An optical module gives off up to 3.5 W inside a sheet-metal port housing, and this part takes the heat from its top into air that flows from front to rear. The datum is the roof's upper face at the middle of its opening, which is 14 mm wide and 36.4 mm long; the roof is 0.25 mm thick. A module slides in from the front many times, its top anywhere from 0.55 to 0.25 mm below the datum, and must not jam.

A spring strip, 6 mm wide, crosses the middle from side to side and presses the part down. Neighbouring ports are 26.1 mm away and the case's lid is 26.9 mm above. Four ports in each switch make 20,000 a year.

The module's height varies, so the sink has to float: it rests on the roof and is lifted by each module. It is sawn from an extrusion in aluminium 6063-T6, milled and anodised black.

A boss, 13.6 x 36 mm, fits the opening with 0.2 mm all round and dips 0.9 mm. Even the lowest module therefore lifts it by 0.35 mm and takes the spring's full force. At the front, a ramp 2.7 mm long rises 0.8 mm. Its leading edge lies only 0.1 mm below the roof's upper face, above the highest module, so nothing can butt against it.

Six fins, 1.1 mm thick at 3.5 mm pitch, run with the air and end 13.5 mm above the roof. The 1.8 mm base is 18.6 mm wide, so it bears on the roof beside the opening. A 7 mm slot across the fins lets the spring strip down to the base.

CAD program (CadQuery, mm):

```python
"""Cage sink. It lies on the cage's roof; a module runs under the ramp of its boss and lifts it against the clip."""

import cadquery as cq

RIDER_L = 36
RIDER_BOSS = 13.6
RIDER_DIP = 0.9
RIDER_BASE = 1.8
RIDER_H = 13.5
RIDER_FINS, RIDER_SLOT, RIDER_RAMP = (6, 3.5, 1.1), 7, (2.7, 0.8)  # count, pitch, thickness; ramp's length and rise


def comb(width, base, height, count, pitch, fin):
    """Section of an extruded heat sink."""
    fins = [((i - (count - 1) / 2) * pitch, height / 2) for i in range(count)]
    return (
        cq.Sketch()
        .push([(0, base / 2)])
        .rect(width, base)
        .push(fins)
        .rect(fin, height)
        .clean()
    )


RIDER_W = (RIDER_FINS[0] - 1) * RIDER_FINS[1] + RIDER_FINS[2]

sink = (
    cq.Workplane("XZ")
    .placeSketch(comb(RIDER_W, RIDER_BASE, RIDER_H, *RIDER_FINS))
    .extrude(RIDER_L / 2, both=True)
)
boss = (
    cq.Workplane("XY", origin=(0, 0, -RIDER_DIP))
    .box(RIDER_BOSS, RIDER_L, RIDER_DIP, centered=(True, True, False))
)
ramp = (
    cq.Workplane("YZ", origin=(0, -RIDER_L / 2, -RIDER_DIP))
    .polyline([(0, 0), (RIDER_RAMP[0], 0), (0, RIDER_RAMP[1])])
    .close()
    .extrude(RIDER_BOSS / 2, both=True)
)
slot = (
    cq.Workplane("XY", origin=(0, 0, RIDER_BASE))
    .box(2 * RIDER_W, RIDER_SLOT, RIDER_H - RIDER_BASE, centered=(True, True, False))
)

result = sink.union(boss).cut(ramp).cut(slot)
```
